The stiff core at the top of a light robot forearm: it takes the load from the forearm's thin edge strips into the elbow.

From the elbow's axis, forearm hanging:
- Elbow hub: a flat face 33.85 mm across. Four M3 screws on a 22 mm circle clamp the part to it; a 5.7 mm screw head at the centre must stay removable.
- The drum's card rim is 78 mm across inside.
- Edge strips: inner faces 20 mm either side of the centreline, from 33.5 to 255 mm below the axis, glued on.
- Stop: a fixed 6 mm pin, 24 mm above the axis, reaches 9 mm past the hub's face. The forearm swings 0 to 90 degrees forward and must be stopped within 10 degrees beyond.
- Three 8 mm magnets, 33 mm from the axis, are glued to the outer face, one of them straight above it.
- Load: 30 N at the tip, 260 mm down, in any direction.
- Depth to the outer cover: 14 mm, magnets included.
- Two a year; every gram loads the shoulder.

Light, stiff and glueable points to birch plywood: 9 mm, laser-cut, with the face grain along the forearm, where it bears about 45 MPa.

A 78 mm disc fills the drum, and a 40 mm shank runs 110 mm down between the strips, so they have 76 mm of glued edge. The last 50 mm is a fork with a 20 mm gap, which leaves wood only along the strips. Even if the strips helped nothing, a sideways pull would give 30 × 190 mm over 20 × 9² / 6 = 270 mm³, or 21 MPa, at the fork's root.

The stop is an arc slot 7 mm wide at 24 mm radius. It runs 5 degrees past each limit; with the pin's play the forearm stops at about 6. A full pull presses the pin with 7.8 N m / 24 mm = 325 N, 6 MPa on the wood. The slot's outer edge, at 27.5 mm, stays inside the magnets.

A 6.2 mm centre hole passes the screw head.

The part in FreeCAD (millimetres):

```python
"""Forearm root plate. The face grain runs along the forearm. It ends in a fork, where the edge strips have taken over the load."""

import math
import FreeCAD as App
import Part
from FreeCAD import Vector

BOARD = 5
CARD = 1
PLY_DECK = 9
CLEAR = {2.5: 2.8, 3: 3.4, 4: 4.5, 5: 5.5, 8: 9}  # clearance holes
ARM_D = 50
ELBOW_D = 80
ELBOW_RANGE = (0, 90)
OVERRUN = 5
ROOT_L, ROOT_T, ROOT_FORK = 110, PLY_DECK, (20, 50)
ARM_IN = ARM_D - 2 * BOARD
HORN_CIRCLE = 22
HORN_SCREW_HOLE = 6.2
ELBOW_PIN_D = 6
ELBOW_PIN_R = 24


def polar(r, angle):
    return Vector(r * math.cos(math.radians(angle)), r * math.sin(math.radians(angle)), 0)


def circle_of_four(d):
    return [polar(d / 2, a) for a in (45, 135, 225, 315)]


def holes(points, d):
    return [Part.makeCylinder(d / 2, ROOT_T, p) for p in points]


def prism(curves):
    wire = Part.Wire([c.toShape() for c in curves])
    return Part.Face(wire).extrude(Vector(0, 0, ROOT_T))


def keyhole(drum_d, length):
    """An arm's side: the disc inside the drum's rim, and the shank between the edge strips."""
    disc = Part.makeCylinder(drum_d / 2 - CARD, ROOT_T)
    shank = Part.makeBox(ARM_IN, length, ROOT_T, Vector(-ARM_IN / 2, -length, 0))
    return disc.fuse(shank).removeSplitter()


def fork(width, depth):
    r = width / 2
    y0 = -ROOT_L
    y1 = y0 + depth - r
    a, b = Vector(-r, y0, 0), Vector(r, y0, 0)
    c, d = Vector(r, y1, 0), Vector(-r, y1, 0)
    return prism([
        Part.LineSegment(a, b),
        Part.LineSegment(b, c),
        Part.Arc(c, Vector(0, y1 + r, 0), d),
        Part.LineSegment(d, a),
    ])


def stop_slot(r, travel, width):
    """For a stop that stands over the axis while the limb hangs."""
    start = 90 + travel[0] - OVERRUN
    end = 90 + travel[1] + OVERRUN
    middle = (start + end) / 2
    w = width / 2
    return prism([
        Part.Arc(polar(r + w, start), polar(r + w, middle), polar(r + w, end)),
        Part.Arc(polar(r + w, end), polar(r, end) + polar(w, end + 90), polar(r - w, end)),
        Part.Arc(polar(r - w, end), polar(r - w, middle), polar(r - w, start)),
        Part.Arc(polar(r - w, start), polar(r, start) + polar(w, start - 90), polar(r + w, start)),
    ])


cutters = [fork(*ROOT_FORK)]
cutters += holes([Vector(0, 0, 0)], HORN_SCREW_HOLE)
cutters += holes(circle_of_four(HORN_CIRCLE), CLEAR[3])
cutters.append(stop_slot(ELBOW_PIN_R, ELBOW_RANGE, ELBOW_PIN_D + 1))

result = keyhole(ELBOW_D, ROOT_L).cut(cutters).removeSplitter()
Part.show(result)
```
